In the lift of a transport robot, a short link swings on each side of a fixed aluminium block. You design the journal that carries one link; there are eight in a robot, 3,200 a year.

Measure from the block's middle, along the journal's axis. The block's side face is at 27 mm and has a 12 mm H7 bore. Inside, a lead screw crosses in a 13 mm bore at the middle and must not be touched. The link is 6 mm thick and lies from 30.4 to 36.4 mm. Its dry bearing has a 12 mm bore and a 1 mm flange of 20 mm diameter on the side toward the block. The link needs a little end play and must come off for repair.

It swings about 34° at each lift and presses across the journal with up to 2.1 kN. No lubrication is planned.

It is a small cantilever that is pressed in at one end and bears a link at the other. I turn it from C45 and oil it.

The link's load acts 6.4 mm outside the block: 2,100 × 6.4 = 13.4 Nm, or 79 MPa in a 12 mm section. The root is 12.04 mm for a press fit and 11 mm long, with a taper at its tip to start it straight. At the mouth of the bore the aluminium sees about 137 MPa, roughly half its yield. The root stops 16 mm from the middle, well clear of the screw.

A 16 mm collar, 2 mm thick, sets the pressing depth and gives the bearing's flange a face to run on. Beyond it the journal is 11.96 mm, for running in the bearing. A groove at 36.8 mm takes a spring clip, which leaves the link 0.8 mm of total end play and comes off by hand tool.

The part in CadQuery (millimetres):

```python
"""Pivot stub."""

import cadquery as cq

LEAD_IN = 0.4
LINK_T = 6
PIN_D = 12
PIN_RUN = 11.96
PIN_PRESS = 12.04
PIN_COLLAR = 16
PIN_TIP = 3.2
BUSH_FLANGE = (20, 1)
CLIP = (9, 18.5, 1.1)  # DIN 6799: groove, outside, thickness
GROOVE_W, END_PLAY = 1.15, 0.4
LONG_LINK_Y = 23
ROLLER_Y = LONG_LINK_Y + LINK_T + END_PLAY
SHORT_LINK_Y = ROLLER_Y + BUSH_FLANGE[1]
SHORT_CLIP_Y = SHORT_LINK_Y + LINK_T + END_PLAY
PIVOT_BLOCK = (38, 54, 30)
STUB_DEEP = 11


def half_section(points):
    """Radii and heights of a turned piece, to revolve about z."""
    return cq.Workplane("XZ").polyline(points).close()


def pin_end(clip, steps):
    """A pin's profile from its tip inward: the running diameter as far as the first of steps (diameter, height), then each of them."""
    r, tip = PIN_RUN / 2, clip + PIN_TIP
    points = [(r - LEAD_IN, tip), (r, tip - LEAD_IN)]
    for d, z in steps:
        points += [(points[-1][0], z + (d - PIN_RUN < 0.1) * LEAD_IN), (d / 2, z)]
    return points


STUB_END = pin_end(SHORT_CLIP_Y, [(PIN_COLLAR, ROLLER_Y - END_PLAY)])
STUB_ROOT = [
    (PIN_PRESS / 2 - LEAD_IN, PIVOT_BLOCK[1] / 2 - STUB_DEEP),
    (PIN_PRESS / 2, PIVOT_BLOCK[1] / 2 - STUB_DEEP + 1),
    (PIN_PRESS / 2, PIVOT_BLOCK[1] / 2),
    (PIN_COLLAR / 2, PIVOT_BLOCK[1] / 2),
]


def clip_groove(z):
    return half_section(
        [(CLIP[0] / 2, z), (PIN_D, z), (PIN_D, z + GROOVE_W), (CLIP[0] / 2, z + GROOVE_W)]
    ).revolve(360, (0, 0, 0), (0, 1, 0))


stub = (
    half_section([(0, STUB_END[0][1]), *STUB_END, *STUB_ROOT[::-1], (0, STUB_ROOT[0][1])])
    .revolve(360, (0, 0, 0), (0, 1, 0))
    .cut(clip_groove(SHORT_CLIP_Y))
)

result = stub
```
